- Fixes a push rod's ball joint to the crown of a tuning slide's bow, so that a trigger can move the slide.
- Datum: the tube's axis at the crown. The tube is 11.5 mm outside and thin-walled, bent level to a 16.25 mm radius.
- The ball's centre is 12 mm above the datum. The ball is 5 mm between its flats, with a 2.6 mm hole. Its housing, 9.5 mm across and 3.6 mm thick, tilts slightly.
- A knurled M2.5 screw with an 8 mm shank comes down through the ball. It is undone by hand for cleaning, and must not reach the tube.
- The rod works level: about 5 N in use, 34 N if the slide sticks.
- Only soft solder is allowed on the bow at this stage.
- 200 a year.

Soft solder is weak, so the foot comes first. It is 7 mm across and hollowed to the tube's 11.5 mm diameter. A stuck slide puts 34 x 6.25 = 212 N mm on it, about 6 MPa in the solder. The hollow is straight while the bow curves, but over this small foot the gap grows to only some 0.1 mm, which solder fills.

Above the foot the post narrows to 4.8 mm, so the tilting housing stays clear. It ends 9.5 mm above the datum, where the ball's lower flat belongs. Its neck bends at 34 x 4.4 / 10 = 15 MPa.

The M2.5 thread runs right through. The screw's 8 mm shank passes 5 mm of ball and enters 3 mm of post, nearly seven turns, and stops 0.75 mm above the tube. Turned from nickel silver, the post wears well under a screw that is often undone.

The part in CadQuery (millimetres):

```python
"""Ball post."""

import cadquery as cq

TUBE = 11.5
BALL_W = 5
TRIGGER_Z = 53.5
TRIGGER_ARM = 41.5


def turned(*corners):
    """A half section of (radius, z), revolved about z."""
    return cq.Workplane("XZ").polyline(corners).close().revolve(360, (0, 0, 0), (0, 1, 0))


def coped(blank, *tubes):
    """The blank, hollowed to sit on tubes (diameter, z) that run along y."""
    for diameter, z in tubes:
        blank = blank.cut(
            cq.Workplane("XZ", origin=(0, 0, z)).circle(diameter / 2).extrude(15, both=True)
        )
    return blank


def ball_post_blank():
    top = TRIGGER_Z - TRIGGER_ARM - BALL_W / 2
    return turned((3.5, 4), (3.5, 6.3), (2.4, 7.6), (2.4, top), (1.25, top), (1.25, 4))  # M2.5


result = coped(ball_post_blank(), (TUBE, 0))
```
